This plug closes the lower end of a small air cylinder and carries the rubber disc on which the piston stops. Heights are from its underside.

- It rests on a retaining ring for a 26 mm bore.
- Around it the housing is Ø26 up to 0.6 mm, narrows at 30° to the axis, and is Ø25 from 1.5 mm up.
- The disc is 21 mm across and 2 mm thick, with a 10 mm hole. Its upper face must lie at 6.8 mm, and it must stay on when the piston lifts.
- An air hole of Ø1.5 enters through the cylinder wall, centred at 5.8 mm, and must stay open.
- The piston's underside has a Ø13 recess, whose roof comes down to 8.2 mm; a screw head sunk in that roof comes down to 8.4 mm.
- It seals 0.7 MPa and takes 343 N, from the air or from the piston.
- Filtered air and grease, indoors; 1,500 a year.

Acetal turned from bar suits 1,500 a year, where a mould would not pay, and lets the height be faced closely. That matters because the disc's face sets where the piston stops.

The barrel is Ø24.85 and ends at 4.8 mm, just under the air hole. A Ø25.8 flange sits between the housing's cone and the retaining ring, so the plug needs no screws.

The seal is a 22 × 1.5 O-ring on a Ø22.7 root, squeezed about 22% in the Ø25 bore. On the plug it measures Ø25.7, so it passes the Ø26 entry without rubbing.

A stud with a Ø10 neck and a Ø11.5 head holds the disc, which is buttoned over it. The head is 0.8 mm high and ends at 7.6 mm, inside the piston's recess, 0.6 mm clear of its roof and so clear of the screw.

The model, in CadQuery:

```python
"""Cap. A plug with a flange that lies between the body's cone and the retaining ring, and a stud for the closing bumper."""

from math import radians, tan
import cadquery as cq

LEAD_IN = 0.3
SEAL_LEAD_ANGLE = 30  # to the axis, on the cone above the flange, as on the housing's cone
SEAL_LEAD_SLOPE = tan(radians(SEAL_LEAD_ANGLE))
BUMPER_BORE = 10
BUMPER_T = 2
CAP_D, CAP_H, CAP_FLANGE_D, CAP_FLANGE_H = 24.85, 4.8, 25.8, 0.7
CAP_GROOVE_Z, CAP_GROOVE_W, CAP_GROOVE_ROOT_D = 1.8, 2, 22.7
STUD_HEAD_D, STUD_HEAD_H = 11.5, 0.8  # the closing bumper is buttoned over it


def half_section(*points):
    """The half section (radius, z) of a round piece, to be revolved about Z."""
    return cq.Workplane("XZ").polyline(points).close()


def cap_profile():
    """(radius, z) of the cap without its grooves, from the stud's head to the flange."""
    head, r, flange, top = STUD_HEAD_D / 2, CAP_D / 2, CAP_FLANGE_D / 2, CAP_H + BUMPER_T + STUD_HEAD_H
    return [(head - LEAD_IN, top), (head, top - LEAD_IN), (head, CAP_H), (r - LEAD_IN, CAP_H), (r, CAP_H - LEAD_IN),
            (r, CAP_FLANGE_H + (flange - r) / SEAL_LEAD_SLOPE), (flange, CAP_FLANGE_H), (flange, 0)]


profile = cap_profile()
cap = half_section((0, profile[0][1]), *profile, (0, 0)).revolve(360, (0, 0), (0, 1))
grooves = (
    cq.Workplane("XZ")
    .moveTo(CAP_GROOVE_ROOT_D / 2, CAP_GROOVE_Z)
    .rect(CAP_GROOVE_W, CAP_GROOVE_W, centered=False)
    .moveTo(BUMPER_BORE / 2, CAP_H)
    .rect(BUMPER_T, BUMPER_T, centered=False)
    .revolve(360, (0, 0), (0, 1))
)

result = cap.cut(grooves)
```
